One finger must unlock a pair of toggle pliers with no more than 60 N, by means of this small lever inside the moving handle. Coordinates start at the handle's front rivet, x rearward and y toward the other handle. The lever turns on a 3 mm pin at (100.5, 7.5) in a channel 8.6 mm wide inside. The channel's floor is at y = 3.2 at x = 66 and falls to -8 at x = 130 and -11 at x = 165, where the side walls stand only about 3 mm above it. When the pliers are locked, a 4 mm thick lobe on the toggle link rests on the lever near (71, 5.4), and the floor must take that load through the lever. Pressing the tail toward the floor has to lift the lobe by more than 4 mm. It is an oily workshop tool, made at 20,000 a year.

Since the lobe's load goes straight to the floor, the front arm can be thin: it lies flat there and works as a packing piece. I press the lever from 1.5 mm S355 as a channel 8.2 mm wide, 0.2 mm clear of the handle on each side, and nickel plate it. The lobe lands inside the channel, between its walls.

The finger pushes about 64 mm behind the pin and the lobe sits 29 mm in front, so 60 N at the tail gives about 130 N at the lobe. A swing of 9.3° lifts the lobe 4.7 mm and drops the tail about 10 mm, which the falling floor and low walls allow.

The side walls rise round the pin to give its 3.2 mm holes enough metal. Toward the tail the channel opens out into a shallow dish 14 mm wide, a broader seat for the finger than the narrow channel. It flares over 30 mm to spare the sheet.

The part in CadQuery (millimetres):

```python
"""Release lever."""

import cadquery as cq

SHEET = 2                                  # moving handle
LEVER_SHEET = 1.5
REACH = 45                                 # forming tools run out to this y
SMALL_HOLE = 3.2
LEVER_PIVOT = (100.5, 7.5)
GRIP = 6.3
LEVER = GRIP - SHEET - 0.2                 # outer half width
LEVER_BACK = [(62, 3.5), (76, 2.4), (100, 0), (118, -1), (146, 0.6), (174, 1.3)]
LEVER_EDGE = [(66, -3, 0), (66, 7.5, 2), (88, 8.5, 20), (100, 14, 7), (121, 5.6, 35), (148, 7.6, 60),
              (173, 5, 0), (173, -3, 0)]    # whole lever from the side, front arm first
SPOON_R, SPOON_FLARE, SPOON_WIDTH, LEVER_END = 16, (140, 172), 14, 171


def outline(rows):
    """The face inside corners (x, y, radius)."""
    points = [row[:2] for row in rows]
    sketch = cq.Sketch().polygon(points + points[:1])
    for x, y, radius in rows:
        if radius:
            sketch = sketch.vertices(cq.selectors.NearestToPointSelector((x, y, 0))).fillet(radius).reset()
    return sketch


def blend(x, span, start, end):
    """Runs smoothly from start to end as x crosses span."""
    s = min(max((x - span[0]) / (span[1] - span[0]), 0), 1)
    return start + (end - start) * s * s * (3 - 2 * s)


def stations(back, flare, narrow, wide, steps=22):
    """Rows of x, y of the back and outer half width, evenly along a channel."""
    line = cq.Edge.makeSpline([cq.Vector(*p) for p in back])
    points = [line.positionAt(i / steps) for i in range(steps + 1)]
    return [(p.x, p.y, blend(p.x, flare, narrow, wide)) for p in points]


LEVER_ROWS = stations(LEVER_BACK, SPOON_FLARE, LEVER, SPOON_R)


def form(rows, inset=0):
    """The round-backed body of a channel that opens toward y, inset from its outside: smooth through rows."""
    sections = [
        cq.Workplane("YZ", origin=(x, 0, 0))
        .center((back + REACH) / 2, 0)
        .slot2D(REACH - back - 2 * inset, 2 * (half - inset))
        .val()
        for x, back, half in rows
    ]
    return cq.Workplane(obj=cq.Solid.makeLoft(sections))


side = cq.Workplane("XY").placeSketch(outline(LEVER_EDGE)).extrude(SPOON_WIDTH, both=True)

plan = (
    cq.Workplane("XZ")
    .moveTo(0, -SPOON_WIDTH / 2)
    .lineTo(LEVER_END - SPOON_WIDTH, -SPOON_WIDTH / 2)
    .ellipseArc(SPOON_WIDTH, SPOON_WIDTH / 2, -90, 0)
    .ellipseArc(SPOON_WIDTH, SPOON_WIDTH / 2, 0, 90)
    .lineTo(0, SPOON_WIDTH / 2)
    .close()
    .extrude(REACH, both=True)
)

pivot = cq.Workplane("XY").center(*LEVER_PIVOT).circle(SMALL_HOLE / 2).extrude(SPOON_WIDTH, both=True)

result = (
    form(LEVER_ROWS)
    .cut(form(LEVER_ROWS, LEVER_SHEET))
    .intersect(side)
    .intersect(plan)
    .cut(pivot)
)
```
